- Closes the hole through which rollers are fed into a bearing's inner ring, and completes the track there.
- Radii are from the bearing axis. The hole is 4.00 mm across and radial, from the ring's bore at 26.2 mm to its outer land at 32.0 mm. A 90° countersink from the bore side narrows to 4 mm at 26.8 mm.
- The track crosses the hole's centre: a 90° V for 2.5 mm rollers centred at 32.25 mm, with wheel relief down to 30.55 mm.
- A 2 mm pin, parallel to the bearing axis, passes at 28.6 mm.
- Nothing may stand inside the bore, where a thin tube flexes.
- It is put in, turned into line and taken out from the bore side.
- Rollers press with up to 90 N. Hardened pieces can only be ground.
- One per bearing, 3,000 a year.

Any step in the track would be felt at every roller, so plug and ring have to be finished as one. The plug is 100Cr6 like a bearing race, turned on a stub, and its pin hole is reamed in its own ring. After hardening it is pinned back in and one wheel grinds the V through both. The two stay a numbered pair. Without a mark, nothing would show which way up the plug was ground: it also pins in turned by 180°, and a V ground 0.02 mm off the hole's centre would then stand 0.04 mm out of line with the ring's. So the plug's back has a dimple 0.8 mm across, between the 1.6 mm hole and the edge, which faces the side from which the pin goes in, at reaming and ever after. The pair's number, 0.8 mm high, is engraved across the hole from it before hardening.

The shank is 3.99 mm, a close slide in the hole. A countersunk head of 4.8 mm stops it with the cross hole in line, and its back lies 0.1 mm below the bore surface. Between pin hole and track relief 0.95 mm of steel remains.

There is no room for a grip that stands out. A 1.6 mm hole in the back opens into the cross hole instead, so a hooked rod can insert, turn and draw the plug.

The part in FreeCAD (millimetres):

```python
"""Loading plug. Closes the loading hole. It is pinned in its ring before the raceway is ground, so its V runs on flush."""

import FreeCAD as App
import Part
from FreeCAD import Vector
from math import sqrt

FINE_EDGE = 0.2  # chamfer on low steps and small holes
SPLINE_Z = 14.5
OUTER_BORE = 66
INNER_D = 65
INNER_Z = 3.8
ROLLER_D = 2.5
RACE_R, RACE_Z = 32.25, 7.1  # the rollers' centres: radius from the bearing axis, and height, which is also that of the loading hole's axis
RING_GAP = (OUTER_BORE - INNER_D) / 2
INNER_LAND_R = RACE_R - RING_GAP / 2
VEE = ROLLER_D / sqrt(2)  # from a roller's centre to the apex of either groove
RELIEF_W, RELIEF_FLOOR = 0.6, 1.7  # wheel relief, its floor from a roller's centre
PLUG_D, PLUG_FIT, PLUG_BACK = 4, 0.01, 26.3
PLUG_HEAD_D, PLUG_HEAD_H = 4.8, 0.5  # countersunk; stops the plug with its cross hole in line
PULL_D = 1.6  # opens into the cross hole, for the hooked rod that puts the plug in, turns it and draws it out
MARK_D, MARK_R = 0.8, 1.7  # dimple toward the side from which the pin goes in; the pair's number, not drawn, is engraved opposite
PLUG_AXIS = (Vector(0, 0, RACE_Z), Vector(1, 0, 0))
PIN_D = 2
PIN_R = 28.6


def half_section(points):
    """Closed outline (r, z) of a ring, to revolve."""
    corners = [Vector(r, 0, z) for r, z in points]
    return Part.Face(Part.makePolygon(corners + corners[:1]))


def raceway(land_r, way):
    """Points of a 90 degree V-groove with its relief, rising in z; way is 1 in the outer ring and -1 in the inner."""
    mouth, half = VEE - way * (land_r - RACE_R), RELIEF_W / 2
    flank_end, floor = RACE_R + way * (VEE - half), RACE_R + way * RELIEF_FLOOR
    lower = [(land_r, -mouth), (flank_end, -half), (floor, -half)]
    return [(r, RACE_Z + z) for r, z in lower] + [(r, RACE_Z - z) for r, z in reversed(lower)]


def along_loading_hole(points):
    """Closed outline (x, radius) of a body round the loading hole's axis, to revolve."""
    return half_section([(x, RACE_Z + radius) for x, radius in points])


r, head, seat = (PLUG_D - PLUG_FIT) / 2, PLUG_HEAD_D / 2, PLUG_BACK + PLUG_HEAD_H

# the chamfer runs on past the land, where the ring's outline trims it
plug = along_loading_hole([
    (PLUG_BACK, 0), (PLUG_BACK, head), (seat - head + PLUG_D / 2, head), (seat + PLUG_FIT / 2, r),
    (INNER_LAND_R - FINE_EDGE, r), (INNER_LAND_R + FINE_EDGE, r - 2 * FINE_EDGE), (INNER_LAND_R + FINE_EDGE, 0),
]).revolve(*PLUG_AXIS, 360)
plug = plug.rotated(*PLUG_AXIS, 90)  # seam to the side, clear of the cross hole

ring = half_section([
    (0, INNER_Z), (INNER_LAND_R, INNER_Z), *raceway(INNER_LAND_R, -1), (INNER_LAND_R, SPLINE_Z), (0, SPLINE_Z),
]).revolve(Vector(0, 0, 0), Vector(0, 0, 1), 360)
ring = ring.rotated(Vector(0, 0, 0), Vector(0, 0, 1), 180)  # seam on the far side from the plug
plug = plug.common(ring)

back, inward = Vector(PLUG_BACK, 0, RACE_Z), Vector(1, 0, 0)
plug = plug.cut(Part.makeCylinder(PULL_D / 2, PIN_R - PLUG_BACK, back, inward))
plug = plug.cut(Part.makeCone(PULL_D / 2 + FINE_EDGE, PULL_D / 2, FINE_EDGE, back, inward))
plug = plug.cut(Part.makeCone(MARK_D / 2, 0, MARK_D / 2, back + Vector(0, 0, MARK_R), inward))
plug = plug.cut(Part.makeCylinder(PIN_D / 2, 2 * PLUG_D, Vector(PIN_R, 0, RACE_Z - PLUG_D)))

result = plug
Part.show(result)
```
